A flat walkway runs along the top of a model tram's curved roof and carries the trolley. It needs cross supports; this part is one of them.

- The roof under it is an arc of 150 mm radius across the car, with its crown on the centreline.
- The walkway is 35 mm wide and 2 mm thick. Its underside is level, 1.5 mm above the crown.
- At each support the walkway has a slot 12.2 mm across the car and 2.2 mm along it, on the centreline.
- A hand may press on the walkway with 30 N, right over one support.
- The support must set the walkway's height, and find its own place under the walkway, without a jig.
- There are four to a car, so 4,000 a year.

Each support only has to fill a shallow curved gap and locate the walkway. A strip of 2 mm plywood on edge does both, and laser cutting gives it the roof's curve at no extra work.

The lower edge is an arc of 150 mm radius, so it rests on the roof over its full length. The strip is 35 mm wide, as wide as the walkway, and supports it out to the edges. It is 1.5 mm high at the crown and about 2.5 mm at the ends.

A tab 12 mm wide rises 2 mm into the walkway's slot and ends flush with its top. It places the support under the walkway both ways and more than doubles the height of the strip where it is thinnest. The shoulders beside the tab set the level.

The walkway rests on the shoulders only, so there the 30 N press spreads over (35 − 12.2) × 2 = 45.6 mm², or 0.66 MPa. On the roof it spreads over 35 × 2 = 70 mm², or 0.4 MPa. Both are slight for plywood.

The model, in CadQuery:

```python
"""Saddle. Heights count from the ground under the tram; the roof's crown is at 156.5 mm."""

import math

import cadquery as cq

PLY = 2
TAB = 6
CLER_R = 150
CLER_TOP = 156.5
CLER_AXIS = CLER_TOP - CLER_R
PLANK_W = 35
PLANK_TOP = 160

# height of the arc's ends, at the sides of the plank
foot = CLER_AXIS + math.sqrt(CLER_R**2 - (PLANK_W / 2) ** 2)

result = (
    cq.Workplane("XZ")
    .moveTo(-PLANK_W / 2, foot)
    .threePointArc((0, CLER_TOP), (PLANK_W / 2, foot))
    .lineTo(PLANK_W / 2, PLANK_TOP - PLY)
    .lineTo(TAB, PLANK_TOP - PLY)
    .lineTo(TAB, PLANK_TOP)
    .lineTo(-TAB, PLANK_TOP)
    .lineTo(-TAB, PLANK_TOP - PLY)
    .lineTo(-PLANK_W / 2, PLANK_TOP - PLY)
    .close()
    .extrude(PLY / 2, both=True)
)
```
